On each side of a walking toy a crank swings the leg. One design must serve both sides, 200,000 a year. Datum: hip axis and the figure's middle plane; x outward, y back, in mm. Places are the left side's; on the right the gear's half ring and the leg's axis lie at the back, half a turn on.

Inside, the axle is a steel hexagon, 2.0 across flats, ending at x = 14.5. The drive gear's hub, 4.6 across, ends at x = 7, with a half ring on its front side to x = 8 that must fix the crank's angle. The belly wall, x = 13.1 to 14.3, has a 4.75 bearing hole that splits for assembly; the crank must not slide out of it. A tyre turns beside the belly out to x = 15.6, no nearer the hip axis than 14.

Outside, the leg's ring turns about an axis at y = -3.0. It is 6.5 across with a bore that narrows outward from 4.4 to 4.23, x = 16.0 to 24.1; its plate starts at x = 19.2. A child snaps it on and pulls it off.

Torque is 3.6 mN m, 10.8 stalled; the leg adds a 9 N mm tilting moment. Keep within 32 across.

Tilting moment and a removable leg meet on the crank pin, so it is long and sprung. It is 4.2 mm across, stands on the floor of a dish at x = 15.9, and so fills the ring's whole 8.1 mm. The dish is 13.4 mm across: the ring sweeps 3.0 + 3.25 = 6.25 mm from the axis.

A slot splits the pin into two prongs with 0.35 mm barbs just past the ring. Snapping on strains them about 1.5 x 1.2 x 0.35 / 6.9² = 1.3 %, which suits ABS. The return ramps are 50 degrees.

The hub, 4.6 mm across, grips the hexagon over 6 mm by 0.02 mm; the flats take the torque. Its own half ring fits only behind the gear's. A lug 3.3 mm from the axis sits inside the belly wall and keeps the disc in.

It is injection moulded, with windows that let the steel reach barbs and lug. The disc is 28 mm across, with a notched rim.

The model, in CadQuery:

```python
"""Hip disc."""

import math
import cadquery as cq

WALL = 1.1
DRAFT, RIB_DRAFT, BOSS_DRAFT = 1.0, 0.6, 0.5
PLAY = 0.1
KEYED_GRIP = 0.02
LEAD_IN = 0.3
BARB_LAND = 0.4  # twice the flat between the ramp and the catch of a barb
RETURN_RAMP = 50  # slope of the catches that a pull undoes
END_PLAY = 0.2
PRONG_BARB, BARB_W, BARB_WINDOW, PRONG_SLOT = 0.35, 1.6, 1.8, 1.1  # of the slotted crank pin
HIP = (0, 0)
HUB_D = 4.6
DOG_X, DOG_LENGTH, DOG_BORE = 7, 1.0, 2.55  # half rings at the ends of the hubs of hip gear and discs
HEX_AF = 2.0
HEX_LENGTH = 29
HEX_CORNER = 0.3
HEX_TURN = 30
BELLY_X = 14.3
CRANK_R = 3.0
DISC_D, DISC_X, DISC_W, DISC_RIM, DISC_NOTCHES, DISC_NOTCH = 28, 18.6, 2.7, 1.5, 36, (0.8, 0.8, 2.0)
DISH_D, DISH_X, THRUST_D = 13.4, 15.9, 6.4  # the crank pin stands on the floor of a dish
KEEPER_X, KEEPER_R, KEEPER_W, KEEPER_FLAT = (12.7, 11.2), 3.3, 2.0, 2.15  # lug on the hub, inside the belly's wall
CRANK_PIN_D, CRANK_PIN_END, CRANK_BARB_X, CRANK_FLAT, CRANK_SLOT_X = 4.2, 25.6, 24.2, 1.7, 17.6
RING_D = 6.5


def block(y0, y1, width, start, end, lean=DRAFT):
    """A block from y0 to y1, its width centred on z = 0, extruded from x = start to end. lean is its draft."""
    way = math.copysign(1, end - start)
    plane = cq.Plane((start, 0, 0), (0, 1, 0), (way, 0, 0))
    return cq.Workplane(plane).moveTo((y0 + y1) / 2, 0).rect(y1 - y0, width).extrude(abs(end - start), taper=lean)


def peg(at, d, start, end, lean=0, lead=0):
    """A round boss, pin or hole along x, d across at its start; lead chamfers its far end."""
    length, way = abs(end - start), math.copysign(1, end - start)
    tip = tapered(d, length, lean) / 2
    nose = [(length - lead, tip), (length, tip - lead)] if lead else [(length, tip)]
    plane = cq.Plane((start, *at), (way, 0, 0), (0, 0, 1))
    return cq.Workplane(plane).polyline([(0, 0), (0, d / 2), *nose, (length, 0)]).close().revolve(360, (0, 0), (1, 0))


def tapered(size, length, lean=RIB_DRAFT):
    """What draft leaves of a size after that length."""
    return size - 2 * length * math.tan(math.radians(lean))


def ramp_length(barb):
    """How long the return ramp of such a barb is."""
    return barb / math.tan(math.radians(RETURN_RAMP))


def hexagon(across_flats, turn=0):
    radius = across_flats / math.sqrt(3)
    angles = [math.radians(turn + 60 * k) for k in range(6)]
    return [(radius * math.cos(angle), radius * math.sin(angle)) for angle in angles]


def barb(at, bore, catch, end, angle):
    """A barb of a slotted pin, facing that angle. Its return ramp passes the bore's radius at x = catch."""
    radius, crest, buried = bore / 2, catch + ramp_length(PRONG_BARB), 0.5
    foot = catch - ramp_length(buried)
    profile = [(foot, 0), (end, 0), (end, radius - PRONG_BARB - LEAD_IN), (crest + BARB_LAND / 2, radius), (crest, radius), (foot, radius - PRONG_BARB - buried)]
    return (
        cq.Workplane("XY", origin=(0, PRONG_BARB, 0))
        .polyline(profile).close()
        .revolve(360, (0, 0), (1, 0))
        .intersect(block(radius - 0.8, bore, BARB_W, foot, end, 0))
        .rotate((0, 0, 0), (1, 0, 0), angle)
        .translate((0, *at))
    )


def prong_slot(at, root, end):
    """The slot between two prongs that spring up and down; its root is round."""
    wide, narrow = PRONG_SLOT / 2, tapered(PRONG_SLOT, end - root, BOSS_DRAFT) / 2
    return (
        cq.Workplane("XZ", origin=(0, *at))
        .polyline([(root, -narrow), (end, -wide), (end, wide), (root, narrow)]).close()
        .extrude(RING_D / 2, both=True)
        .faces("<X").edges("|Y").fillet(narrow - 0.05)
    )


def hex_socket(mouth, start, end):
    """A seat for the hip axle from start to end, behind a clear bore from mouth that ends in a lead-in."""
    flats = (
        cq.Workplane("YZ", origin=(start, 0, 0))
        .polyline(hexagon(HEX_AF - KEYED_GRIP, HEX_TURN)).close()
        .extrude(end - start)
        .edges("|X").fillet(HEX_CORNER - PLAY)
    )
    return flats.union(peg(HIP, DOG_BORE, mouth, start + LEAD_IN, BOSS_DRAFT, lead=LEAD_IN + PLAY / 2))


def crank_windows():
    """The windows beside the crank pin, through which the mould reaches the backs of its barbs."""
    middle = CRANK_FLAT + BARB_WINDOW / 2
    return (
        cq.Workplane("YZ", origin=(BELLY_X, -CRANK_R, 0))
        .pushPoints([(0, middle), (0, -middle)])
        .rect(BARB_W + 0.6, BARB_WINDOW)
        .extrude(CRANK_BARB_X + ramp_length(PRONG_BARB) - BELLY_X, taper=BOSS_DRAFT)
    )


def keeper_window():
    """The window through which the mould reaches the face of the hub's lug."""
    return block(KEEPER_FLAT, KEEPER_R + 0.3, KEEPER_W + 0.5, DISH_X, KEEPER_X[0], RIB_DRAFT)


pin = (-CRANK_R, 0)
notches = (
    cq.Workplane("YZ", origin=(DISC_X - DISC_W, 0, 0))
    .polarArray(DISC_D / 2, 0, 360, DISC_NOTCHES)
    .rect(DISC_NOTCH[0], DISC_NOTCH[1])
    .extrude(DISC_NOTCH[2])
)
disc = (
    peg(HIP, DISC_D, DISC_X - DISC_W, DISC_X, lead=0.3)
    .cut(peg(HIP, DISC_D - 2 * DISC_RIM, DISC_X - DISC_W, DISC_X - WALL, DRAFT))
    .cut(notches)
)

# Dish, in which the leg's long ring turns; small thrust boss
disc = (
    disc.union(peg(HIP, DISH_D + 2 * WALL, DISC_X - WALL, DISH_X - WALL, DRAFT, lead=LEAD_IN))
    .cut(peg(HIP, DISH_D, DISC_X, DISH_X, DRAFT))
    .union(peg(HIP, THRUST_D, DISH_X - WALL, BELLY_X + END_PLAY))
)

# Hub, with the dog that meets the gear's and the lug that keeps the disc in the belly
step = DOG_X + DOG_LENGTH + LEAD_IN
disc = (
    disc.union(peg(HIP, HUB_D, BELLY_X + END_PLAY, DOG_X + PLAY / 2, BOSS_DRAFT))
    .union(block(KEEPER_FLAT - 0.3, KEEPER_R, KEEPER_W, *KEEPER_X))
    .cut(block(-HUB_D, PLAY / 2, 2 * HUB_D, DOG_X, step, 0))
    .cut(hex_socket(DOG_X, step + PLAY, HEX_LENGTH / 2))
    .cut(keeper_window())
)

# Crank pin, slotted and barbed
crank_bore = tapered(CRANK_PIN_D + 2 * PLAY, CRANK_BARB_X - DISH_X)
disc = (
    disc.union(peg(pin, CRANK_PIN_D, DISH_X, CRANK_PIN_END, RIB_DRAFT, lead=LEAD_IN))
    .cut(crank_windows())
    .union(barb(pin, crank_bore, CRANK_BARB_X, CRANK_PIN_END, 90))
    .union(barb(pin, crank_bore, CRANK_BARB_X, CRANK_PIN_END, 270))
    .cut(prong_slot(pin, CRANK_SLOT_X, CRANK_PIN_END))
)

result = disc
```
